Three round cable sockets sit side by side on the 1.5 mm wall of a robot's control box, and their screws need something to hold in on the inside, where twelve loose nuts would be hard to reach. The sockets stand 36 mm apart in a row, with bodies 20 mm across that pass through the wall and 2.5 mm flanges outside, each held by four M3 × 8 screws on a 23 mm square. Inside, another fitting leaves 18 mm above the row's centre line; plugs are pulled by hand in wet fields, and ten boxes are built a year.

A single tapped plate replaces all twelve nuts and also stiffens the thin wall where plugs are pulled.

The screws have 4 mm left after flange and wall. A plate 3 mm thick uses that well: it gives one diameter of thread, six turns of M3, and the tips stand only 1 mm out.

The outline is 104 × 32 mm with 3 mm corners, which reaches 1 mm beyond the flanges all round. Its upper edge lies 16 mm above the row, inside the room there. The three body holes are 21 mm, so the sockets find their place by the wall and the screws, not by this plate.

It is laser cut from 5052 sheet, then drilled and tapped, and tumbled so that no edge cuts a wire.

The part in OpenSCAD (millimetres):

```openscad
// Socket nut plate.

$fn = 96;

SOCKETS = [-113, -77, -41];
SOCKET_HOLE = 20;
SOCKET_FLANGE = 30;
SOCKET_SCREWS = 23;
NUT_PLATE_T = 3;

corner_r = 3;
screw_r = 1.5;
eps = 0.01;

module rounded_rectangle(size, r) {
    offset(r = r)
        square([size.x - 2 * r, size.y - 2 * r], center = true);
}

module hole(r) {
    translate([0, 0, -eps])
        cylinder(r = r, h = NUT_PLATE_T + 2 * eps);
}

module socket_holes() {
    hole(SOCKET_HOLE / 2 + 0.5);
    for (x = [-1, 1], y = [-1, 1])
        translate([x * SOCKET_SCREWS / 2, y * SOCKET_SCREWS / 2, 0])
            hole(screw_r);
}

module plate() {
    difference() {
        linear_extrude(height = NUT_PLATE_T)
            rounded_rectangle([SOCKETS[2] - SOCKETS[0] + SOCKET_FLANGE + 2, SOCKET_FLANGE + 2], corner_r);
        for (x = SOCKETS)
            translate([x - SOCKETS[1], 0, 0])
                socket_holes();
    }
}

plate();
```
